A ball bearing that locates a pump's shaft sits in an aluminium hub and loses most of its press fit when warm. This part holds it there.

- Bearing: 47 mm outside, its face standing 0.2 mm proud of the hub.
- Hub: 74.8 mm across at its face, with three M4 threads at 30 mm radius, 120° apart.
- It must bear on the outer ring only. The inner ring turns, as does a fan hub up to 27 mm across that passes through the middle.
- Fan blades turn outside 39 mm radius, from 6 mm behind the bearing's face.
- Axial load is light, under 100 N. The part lies outside the vacuum, in cooling air.
- 1,500 needed yearly.

A flat ring is enough, because the bearing already stands proud of the hub: three screws pull the ring down onto the outer race before it can reach the aluminium. That makes it a plain laser-cut part in 3 mm DC01, tumbled to remove burrs and zinc-plated against damp air.

The 40 mm bore leaves a 3.5 mm band on the 47 mm bearing and clears the turning fan hub by 6.5 mm all round. The outside is 74 mm, just inside the hub's edge and 2 mm short of the fan blades' radius. Three 4.5 mm holes give the M4 screws 0.25 mm of room all round, since the ring does not locate anything sideways.

The part in OpenSCAD (millimetres):

```openscad
// Bearing retainer.

$fn = 96;

REAR_HUB_R = 38;
PIN_ANGLES = [90, 210, 330];
SHAFT_SEAL_D = 40;
RETAINER_T = 3;

// retainer screws
screw_ring_r = 30;
screw_d = 4;

r = REAR_HUB_R - 1;
bore_r = SHAFT_SEAL_D / 2;
thickness = RETAINER_T;

module disc(r, bore_r) {
    difference() {
        circle(r);
        circle(bore_r);
    }
}

linear_extrude(thickness)
    difference() {
        disc(r, bore_r);
        for (a = PIN_ANGLES)
            rotate(a)
                translate([screw_ring_r, 0])
                    circle(screw_d / 2 + 0.25);
    }
```
